The last turning piece of a paint robot's wrist: spray guns and other tools bolt to it. Distances are measured inward from the tool face.

- Tools: eight M6 screws and two Ø4 dowels on Ø104; tool spigot Ø89.8, 2.5 mm high.
- Output shaft: Ø80, ending at 16 mm, with ten M3 threads (8 mm deep) on Ø74 and two Ø3 dowels that stand out 5 mm.
- The shaft's bearing must be held by its inner ring, through a shim whose face is at 19 mm.
- A fixed cap begins at 10 mm. It carries a lip seal, 85 × 95 × 5 mm, that needs a running surface.
- Hoses pass through; keep 65 mm clear.
- Payload 15 kg, centred 100 mm ahead; peak torque 140 N m.
- Exposed to paint and solvent.
- 300 a year.

Exposed to solvent and rubbed by a seal, the flange is stainless 303. It is round, so it is turned, then drilled and tapped.

The disc is Ø116, which leaves metal outside the M6 circle. It is 9.5 mm thick and ends 0.5 mm short of the fixed cap. The M6 threads go right through, for the most engagement. A tool's screws may reach at most 9.5 mm into them: past 10 mm they strike the fixed cap and jam the axis. A recess of Ø90, 3 mm deep, takes the tool's spigot with 0.2 mm of play; the two Ø4 dowels, with 0.03 mm in the tool's holes, centre it.

Behind the disc a neck of Ø85 is the seal's track. Its end reaches 19 mm and presses the shim on the bearing's inner ring, while an Ø80 recess in it centres the flange on the shaft.

The ten M3 heads are sunk 3.5 mm below the recess floor, clear of the tool. At about 3.4 kN each, friction holds 10 × 3.4 × 0.15 × 37 = 189 N m, against 140.

The part in OpenSCAD (millimetres):

```openscad
// Tool flange. Z runs outward along its axis from the wrist's bend; the tool face is at z = 80.

$fn = 96;
BODY_FN = 360;
eps = 0.2;

CLEAR = 3.4;  // M3, ISO 273 medium
CBORE = 6.2;  // M3
EDGE = 0.4;  // lead-in on turned corners
ZERO_MARK = [2, 1];  // two such marks face each other across a joint at its mastering pose
LINER_BORE = 65;
SLIM = 8;
SMALL_RACE = 40;
LIP = 2.5;  // a shoulder's cover of a bearing ring
SHIM = 0.5;
OUTPUT_BEARINGS = [44.5, 52.5];
OUTPUT_END = 64;
CAP_END = 70;
FLANGE_FACE = 80;
FLANGE_R = 58;
FLANGE_PILOT = 45;
CAP_START = OUTPUT_BEARINGS[1] + SLIM;
FLANGE_PROFILE = [
    [SMALL_RACE, CAP_START + SHIM],
    [SMALL_RACE + LIP, CAP_START + SHIM],
    [SMALL_RACE + LIP, CAP_END + 0.5],
    [FLANGE_R, CAP_END + 0.5],
    [FLANGE_R, FLANGE_FACE],
    [FLANGE_PILOT, FLANGE_FACE],
    [FLANGE_PILOT, FLANGE_FACE - 3],
    [LINER_BORE / 2, FLANGE_FACE - 3],
    [LINER_BORE / 2, OUTPUT_END],
    [SMALL_RACE, OUTPUT_END]
];
SLEEVE_DOWEL = [3, 10];
DOWEL_SLIP = 0.03;  // a dowel of the wrist is pressed into one piece, and its seat in the other is reamed so much over

function unit(v) = v / norm(v);

// A counter-clockwise profile with its square outside corners chamfered.
function broken(profile, edge = EDGE) =
    let (n = len(profile))
    [for (i = [0 : n - 1])
        let (
            b = profile[i],
            come = b - profile[(i + n - 1) % n],
            go = profile[(i + 1) % n] - b,
            square_corner = cross(unit(come), unit(go)) > 0.99
                && min(norm(come), norm(go)) > 2.2 * edge
        )
        each square_corner ? [b - unit(come) * edge, b + unit(go) * edge] : [b]
    ];

module bolt_circle(d, count, start = 0) {
    for (k = [0 : count - 1])
        rotate([0, 0, start + 360 * k / count])
            translate([d / 2, 0, 0])
                children();
}

// The holes go down from z = 0.

module through_hole(d, depth) {
    translate([0, 0, -depth - eps])
        cylinder(d = d, h = depth + 2 * eps);
}

module cbore_hole(depth, sink) {
    through_hole(CLEAR, depth);
    translate([0, 0, -sink])
        cylinder(d = CBORE, h = sink + eps);
}

module reamed_hole(d, depth) {
    core = (d - 0.2) / 2;
    end = depth + 1.5;  // the full diameter's depth of the drill under a reamed seat
    rotate_extrude()
        polygon([
            [0, eps], [d / 2, eps], [d / 2, -depth], [core, -depth],
            [core, -end], [0, -end - core * tan(20)]
        ]);
}

module blind_hole(d, depth) {
    rotate_extrude()
        polygon([[0, eps], [d / 2, eps], [d / 2, -depth], [0, -depth - d / 2 * tan(20)]]);
}

difference() {
    rotate_extrude($fn = BODY_FN)
        polygon(broken(FLANGE_PROFILE));

    // inner bolts
    translate([0, 0, FLANGE_FACE - 3])
        bolt_circle(74, 10)
            cbore_hole(13, 3.5);

    // eight M6 and two dowels of 4 on a circle of 104
    translate([0, 0, FLANGE_FACE]) {
        bolt_circle(104, 8, 22.5)
            through_hole(6, 9.5);
        bolt_circle(104, 2)
            reamed_hole(4, 5);
    }

    // inner dowels, from behind
    translate([0, 0, OUTPUT_END])
        bolt_circle(74, 2, 90)
            rotate([180, 0, 0])
                reamed_hole(SLEEVE_DOWEL[0] + DOWEL_SLIP, SLEEVE_DOWEL[1] / 2 + 0.5);

    // zero mark, toward the axis
    rotate([0, 0, 270])
        translate([FLANGE_R, 0, CAP_END + 3])
            rotate([0, 90, 0])
                blind_hole(ZERO_MARK[0], ZERO_MARK[1]);
}
```
